Design the middle hull of a radio-controlled survey trimaran, 100 a year. It floats about 12 kg at 70 mm draught and houses battery and electronics.

Measure x from the bow and z from the keel, in mm.
- Frame: four M5 screws at x 411 and 873, y ±12, z 139, in slots that give 2.3 each way along x.
- Steering lugs: four M5 on a transom raked 4 degrees, at x 1149 where z is 54; screws at y ±36, z 18 and 77. A grounding pulls about 510 N on each lower one.
- Cable plate: four M4 on a 38 square round a 24 opening, x 1083.
- Hatches: round, 136 opening, x 241, six M4 on a 152 circle, the first on the centreline; long, 294 x 124 opening under a 362 x 146 frame, x 642, ten M4 at y ±68 (x 517, 642 and 767) and y ±35 (x 484 and 800). Rain must not stand round the long one.
- Transducer: 48 stem, 68 x 3 flange on a 1.2 gasket, flush in the keel at x 373.
- Main switch: M12, x 843, 37 to port.
- Side insert: one M5 with a hexagon flange, 12.5 across flats and 2.5 thick, flush in the port side at x 1090, z 59.

Folded arms hang 142 either side of the centreline. Our large mouldings vary 1% in length, and their moulds cannot hold metal.

A closed, tough hollow body at 100 a year points to rotomoulding: HDPE, 3.2 mm wall, one piece without a glued seam. It is 212 mm in beam, well inside the hanging arms, with a flat bottom aft.

Since no metal can sit in the mould, pins core blind pockets and self-tapping inserts go in later. The M5 pockets are 7.1 x 13 mm and the M4 ones 5.8 x 8.5 mm; only the side insert is set hot, in a pocket 8 x 12 mm. The wall forms a closed boss round each, so these screws make no leak.

The raised deck puts the frame's screws at z 139; the aft deck, at 102, carries the cable plate. The long hatch lies in a well 7 mm deep, which two gutters drain to starboard. The keel recess is 4.2 mm deep: 3 for the transducer's flange and 1.2 for its gasket.

The openings are cut after moulding. With 1% of variation, a cut measured from the bow could miss by several millimetres, so each is set from the nearest pockets or recess.

CAD program (FreeCAD, mm):

```python
"""Centre hull. x runs aft from the bow and port is -y. The keel lies at z = 131, so take 131 off z for heights above the keel."""

import math
import FreeCAD as App
import Part
from FreeCAD import Vector

WALL = 3.2
STATIONS = (0.012, 0.045, 0.11, 0.22, 0.38, 0.55, 0.76, 1)  # shares of a waterline's length
KEEL, DECK, TOP, WELL = 131, 233, 270, 263  # keel, aft deck, raised deck and the floor of its well
HULL_PARTING = KEEL + 93
HULL_LINES = [
    (0, 114, (9, 16, 26, 45, 66, 70, 66, 58)),
    (5, 91, (10, 19, 32, 55, 79, 83, 78, 69)),
    (15, 65, (11, 21, 36, 63, 90, 94, 88, 78)),
    (30, 42, (12, 23, 41, 71, 97, 100, 93, 82)),
    (48, 22, (13, 26, 48, 80, 100, 102, 95, 83)),
    (66, 8, (16, 33, 60, 87, 102, 104, 96, 84)),
    (80, 2, (22, 43, 68, 90, 103, 105, 97, 85)),
    (93, 0, (24, 46, 70, 91, 104, 106, 98, 86)),
    (108, 3, (23, 44, 68, 89, 102, 104, 97, 85)),
    (126, 10, (20, 40, 64, 86, 99, 101, 95, 82)),
    (146, 20, (16, 35, 59, 81, 96, 97, 91, 78)),
]
HULL_LOFT_END, HULL_EDGE_R, BILGE_R = 1170, 8, 14
RAISED_X, STEP_FOOT_X, FOREDECK_KNEE_X = (372, 917), (346, 926), 140
FOREDECK_SLOPE, TRANSOM_RAKE = 2.5, 4
ROUND_HATCH_X, FOREDECK_Z = 241, 236.5
TRANSOM_X, TRANSOM_Z = 1149, 185
WELL_SIZE, WELL_CORNER, WELL_DRAFT, WELL_EDGE_R = (430, 152), 14, 30, 5
SCUPPER_X, SCUPPER_Y, SCUPPER_R, SCUPPER_EDGE_R, SCUPPER_SUMP, SCUPPER_FALL = 160, 78, 14, 3, 1, 2  # two gutters drain the well to starboard
SEAM_W, SEAM_H = 1, 0.4  # the ridge that a mould's parting leaves
SIDE_INSERT_X, SIDE_INSERT_Z = 1090, 190
POCKET_M4 = (5.8, 8.5)
POCKET_M5 = (7.1, 13)
SIDE_POCKET = (8, 12)
SIDE_COLLAR = (12.5, 2.5)
INNER_EDGE_R = 1.5
BOSS_R = 4
BOSS_FLARE = 1
BEAM_X = (395, 889)
MID_X = sum(BEAM_X) / 2
DECK_BOLT = (16, 12)
CLEAR = {3: 3.4, 4: 4.5, 5: 5.5}  # clearance holes
MAST_X = 373
RING_PCD = 152
ROUND_CUT_D = 136
RING_SCREWS = [(RING_PCD / 2 * math.cos(math.radians(a)), RING_PCD / 2 * math.sin(math.radians(a))) for a in range(0, 360, 60)]
HATCH_CUT = (294, 124)
CUT_CORNER = 22
HATCH_END_SCREW = (158, 35)
HATCH_SIDE_SCREWS = [(x, s * 68) for x in (-125, 0, 125) for s in (-1, 1)]
HATCH_END_SCREWS = [(a * HATCH_END_SCREW[0], b * HATCH_END_SCREW[1]) for a in (-1, 1) for b in (-1, 1)]
HATCH_SCREWS = HATCH_SIDE_SCREWS + HATCH_END_SCREWS
SWITCH_AT = (843, -37)
SWITCH_HOLE = 12.2
CONNECTOR_X = 1083
PLATE_BOLTS = 38
CONNECTOR_CUT_D = 24
TRANSDUCER_CUT_D = 49
TRANSDUCER_FLANGE_D = 68
KEEL_RECESS = 4.2
LUG_Z = (26, -39)
LUG_SCREW = (36, -3)
FOREDECK = App.Placement(Vector(ROUND_HATCH_X, 0, FOREDECK_Z), App.Rotation(Vector(0, 1, 0), -FOREDECK_SLOPE))
TRANSOM = App.Placement(Vector(TRANSOM_X, 0, TRANSOM_Z), App.Rotation(Vector(0, 1, 0), TRANSOM_RAKE))
AFT = App.Placement(Vector(0, 0, 0), App.Rotation(Vector(0, 1, 0), 90))
OVER = App.Placement(Vector(0, 0, 0), App.Rotation(Vector(1, 0, 0), 180))
SIDES = (-1, 1)


def pos(x, y, z=0):
    return App.Placement(Vector(x, y, z), App.Rotation())


def placed(shape, at):
    return shape.transformed(at.toMatrix())


def square(pitch):
    """The four corners of a hole pattern."""
    return [(a * pitch / 2, b * pitch / 2) for a in SIDES for b in SIDES]


def tan(degrees):
    return math.tan(math.radians(degrees))


def transom_x(z):
    return TRANSOM_X + (z - TRANSOM_Z) * tan(TRANSOM_RAKE)


def foredeck_z(x):
    return FOREDECK_Z + (x - ROUND_HATCH_X) * tan(FOREDECK_SLOPE)


def outline(*corners, z=None):
    """A face through (u, v) or (u, v, radius) corners, upright in the XZ plane or level at a height z."""
    points = [Vector(c[0], 0, c[1]) if z is None else Vector(c[0], c[1], z) for c in corners]
    turns = []
    for i, corner in enumerate(corners):
        point = points[i]
        if len(corner) < 3:
            turns.append([point])
            continue
        radius = corner[2]
        back = (points[i - 1] - point).normalize()
        ahead = (points[(i + 1) % len(points)] - point).normalize()
        half = back.getAngle(ahead) / 2
        reach = radius / math.tan(half)
        middle = point + (back + ahead).normalize() * (radius / math.sin(half) - radius)
        turns.append([point + back * reach, middle, point + ahead * reach])
    edges = []
    for last, turn in zip(turns[-1:] + turns[:-1], turns):
        edges.append(Part.makeLine(last[-1], turn[0]))
        if len(turn) > 1:
            edges.append(Part.Arc(*turn).toShape())
    return Part.Face(Part.Wire(edges))


def hatch_outline(length, width, radius, z):
    """A rounded rectangle about the middle of the long hatch."""
    corners = [(-1, -1), (1, -1), (1, 1), (-1, 1)]
    return outline(*[(MID_X + a * length / 2, b * width / 2, radius) for a, b in corners], z=z)


def turned(*corners):
    """A solid of revolution: (r, z) corners about z."""
    return outline(*corners).revolve(Vector(0, 0, 0), Vector(0, 0, 1), 360)


DECK_INSERTS = [pos(x + way * DECK_BOLT[0], s * DECK_BOLT[1], TOP) for x, way in zip(BEAM_X, (1, -1)) for s in SIDES]
PLATE_INSERTS = [pos(CONNECTOR_X + x, y, DECK) for x, y in square(PLATE_BOLTS)]
LUGS = [TRANSOM * pos(0, 0, LUG_Z[0]), TRANSOM * pos(0, 0, LUG_Z[1]) * OVER]  # the lower lug is turned upside down
LUG_SCREWS = [at * pos(0, s * LUG_SCREW[0], LUG_SCREW[1]) * AFT for at in LUGS for s in SIDES]


def largest_face(shape):
    return max(shape.Faces, key=lambda f: f.Area)


def normal_at(face, point):
    return face.normalAt(*face.Surface.parameter(point))


def level_faces(shape):
    """The horizontal flat faces, from the lowest up."""
    flats = [f for f in shape.Faces if isinstance(f.Surface, Part.Plane) and abs(f.Surface.Axis.z) > 1 - 1e-6]
    return sorted(flats, key=lambda f: f.CenterOfMass.z)


def loft_waterlines(rows, stations):
    """A solid through waterlines, each given by its nose and its starboard points."""
    roots = [math.sqrt(s) for s in stations]
    steps = [1.0 - u for u in reversed(roots)] + [1.0] + [1.0 + u for u in roots]
    wires = []
    for row in rows:
        points = [Vector(p.x, -p.y, p.z) for p in row[:0:-1]] + row
        curve = Part.BSplineCurve()
        curve.interpolate(Points=points, Parameters=steps)
        wires.append(Part.Wire([curve.toShape(), Part.makeLine(points[-1], points[0])]))
    return Part.makeLoft(wires, True, False, False, 8)


def faired(lines, keel, end, wall, stations=STATIONS):
    """The body of a table of waterlines, or with a wall the room inside it."""
    rows = [[Vector(nose, 0, keel + h)] + [Vector(nose + s * (end - nose), y, keel + h) for s, y in zip(stations, breadths)] for h, nose, breadths in lines]
    body = loft_waterlines(rows, stations)
    if not wall:
        return body
    skin = largest_face(body)
    inward = [[normal_at(skin, p) * -1 for p in row] for row in rows]
    inward[0] = [(n + Vector(0, 0, 1)) * (1 / (1 + n.z)) for n in inward[0]]  # mitred with the flat bottom
    inward[-1] = [Vector(n.x, n.y, 0) * (1 / (1 - n.z**2)) for n in inward[-1]]
    return loft_waterlines([[p + n * wall for p, n in zip(row, ways)] for row, ways in zip(rows, inward)], stations)


def pin_room(size, wall=0, flare=0):
    """What a pin of the mould takes out of a shell's body: itself, or the boss that the wall forms round it."""
    r, depth = size[0] / 2 + wall, size[1] + wall
    root = [(r, -wall - flare), (r + 2 * flare, flare - wall)] if flare else []
    return turned((0, 1), (0, -depth), (r, -depth, BOSS_R) if wall else (r, -depth), *root, (r + 2 * flare, 1))


def side_collar(proud=0):
    """The side insert's hexagon, which lies flush in the wall and holds it against turning."""
    r = SIDE_COLLAR[0] / 2 / math.cos(math.radians(30))
    corners = [Vector(r * math.cos(math.radians(a)), r * math.sin(math.radians(a)), proud) for a in range(30, 390, 60)]
    return Part.Face(Part.makePolygon(corners + corners[:1])).extrude(Vector(0, 0, -SIDE_COLLAR[1] - proud))


def seam(body, z):
    """The ridge round a shell where the halves of its mould meet."""
    parting = body.common(Part.makePlane(3000, 3000, Vector(-1500, -1500, z))).Faces[0].OuterWire
    box = parting.BoundBox

    def grown(by, rise):
        sx, sy = 1 + 2 * by / box.XLength, 1 + 2 * by / box.YLength
        return parting.transformGeometry(App.Matrix(
            sx, 0, 0, box.Center.x * (1 - sx),
            0, sy, 0, box.Center.y * (1 - sy),
            0, 0, 1, rise,
            0, 0, 0, 1))

    return Part.makeLoft([grown(-SEAM_H, -SEAM_W), grown(SEAM_H, 0), grown(-SEAM_H, SEAM_W)], True, True)


def hull_body(wall=0):
    """The centre hull as the mould shapes it, or with a wall the room inside."""
    low, mitre = KEEL - 30, wall * tan(45 - WELL_DRAFT / 2)
    body = faired(HULL_LINES, KEEL, HULL_LOFT_END, wall)
    bottom = min(body.Faces, key=lambda f: f.CenterOfMass.z)
    body = body.makeFillet(BILGE_R - wall, [e for e in bottom.Edges if not isinstance(e.Curve, Part.Line)])

    # transom, aft deck, raised deck and foredeck
    profile = outline((-20, low), (transom_x(low), low), (transom_x(DECK), DECK, 11), (STEP_FOOT_X[1], DECK, 14), (RAISED_X[1], TOP, 12), (RAISED_X[0], TOP, 14),
                      (STEP_FOOT_X[0], foredeck_z(STEP_FOOT_X[0]), 16), (FOREDECK_KNEE_X, foredeck_z(FOREDECK_KNEE_X), 600), (-20, DECK + 1))
    if wall:
        profile = profile.makeOffset2D(-wall)
    body = body.common(profile.translated(Vector(0, -150, 0)).extrude(Vector(0, 300, 0)))
    skin = largest_face(body)
    body = body.makeFillet(HULL_EDGE_R - wall, [e for e in skin.Edges if e.BoundBox.ZMax > HULL_PARTING - 20])

    # the well for the long hatch
    length, width, corner = WELL_SIZE[0] + 2 * mitre, WELL_SIZE[1] + 2 * mitre, WELL_CORNER + mitre
    height = TOP - WELL + 2
    spread = height * tan(WELL_DRAFT)
    well = Part.makeLoft([
        hatch_outline(length, width, corner, WELL - wall).OuterWire,
        hatch_outline(length + 2 * spread, width + 2 * spread, corner + spread, WELL - wall + height).OuterWire,
    ], True, True)
    body = body.cut(well)
    floor = level_faces(body)[-2]
    body = body.makeFillet(WELL_EDGE_R + wall, floor.Edges)
    deck = level_faces(body)[-1]
    rim = [e for w in deck.Wires if not w.isSame(deck.OuterWire) for e in w.Edges]
    body = body.makeFillet(WELL_EDGE_R - wall, rim)

    r = TRANSDUCER_FLANGE_D / 2 + 1.5 + mitre  # the transducer lies flush in the keel
    body = body.cut(Part.makeCone(r + (KEEL_RECESS + 1) * tan(WELL_DRAFT), r, KEEL_RECESS + 1, Vector(MAST_X, 0, KEEL + wall - 1)))

    r = SCUPPER_R + wall
    gutter = turned((0, -r), (r, -r, r - 1), (r, 40), (0, 40))
    fall = App.Rotation(Vector(1, 0, 0), -90 - SCUPPER_FALL) * App.Rotation(Vector(0, 0, 1), -90)
    for s in SIDES:
        body = body.cut(placed(gutter, App.Placement(Vector(MID_X + s * SCUPPER_X, SCUPPER_Y, WELL - SCUPPER_SUMP + SCUPPER_R), fall)))
    # the gutters' rims, without the circle where a gutter's round end begins
    rims = [e for e in body.Edges
            if abs(abs(e.CenterOfMass.x - MID_X) - SCUPPER_X) < r and e.CenterOfMass.y > SCUPPER_Y / 2 and not isinstance(e.Curve, Part.Circle)]
    body = body.makeFillet(INNER_EDGE_R if wall else SCUPPER_EDGE_R, rims)

    pins = [(POCKET_M5, at) for at in DECK_INSERTS + LUG_SCREWS]
    if wall:
        pins += [(POCKET_M4, at) for at in PLATE_INSERTS]
    for pocket, at in pins:
        body = body.cut(placed(pin_room(pocket, wall, BOSS_FLARE if wall else 0), at))
    at = side_insert_place()
    body = body.cut(placed(pin_room(SIDE_POCKET, wall), at))
    collar = pin_room((SIDE_COLLAR[0] + 1, SIDE_COLLAR[1]), wall) if wall else side_collar(1)
    return body.cut(placed(collar, at))


def side_insert_place():
    """On the port side near the stern, with z out of the wall."""
    body = faired(HULL_LINES, KEEL, HULL_LOFT_END, 0)
    line = Part.makeLine(Vector(SIDE_INSERT_X, 0, SIDE_INSERT_Z), Vector(SIDE_INSERT_X, -200, SIDE_INSERT_Z))
    point = min([v.Point for v in line.common(body).Vertexes], key=lambda p: p.y)
    normal = normal_at(largest_face(body), point)
    x_dir = Vector(0, 0, 1).cross(normal).normalize()
    return App.Placement(point, App.Rotation(x_dir, normal.cross(x_dir), normal, "ZXY"))


def hole(diameter, length, at):
    """A cylinder centred on its place."""
    return placed(Part.makeCylinder(diameter / 2, length, Vector(0, 0, -length / 2)), at)


through = 2 * WALL + 2
openings = [hatch_outline(*HATCH_CUT, CUT_CORNER, WELL - through / 2).extrude(Vector(0, 0, through))]
openings += [hole(CLEAR[4], through, pos(MID_X + x, y, WELL)) for x, y in HATCH_SCREWS]
openings.append(hole(SWITCH_HOLE, through, pos(*SWITCH_AT, WELL)))
openings.append(hole(ROUND_CUT_D, 2 * through, pos(ROUND_HATCH_X, 0, FOREDECK_Z)))
openings += [hole(CLEAR[4], through, FOREDECK * pos(x, y)) for x, y in RING_SCREWS]
openings.append(hole(CONNECTOR_CUT_D, through, pos(CONNECTOR_X, 0, DECK)))
openings.append(hole(TRANSDUCER_CUT_D, through, pos(MAST_X, 0, KEEL + KEEL_RECESS)))

hull = hull_body()
hull = hull.fuse(seam(hull, HULL_PARTING))
for at in PLATE_INSERTS:  # their pockets reach down to the parting
    hull = hull.cut(placed(pin_room(POCKET_M4), at))
hull = hull.cut(hull_body(WALL))
hull = hull.cut(openings)

result = hull
Part.show(result)
```
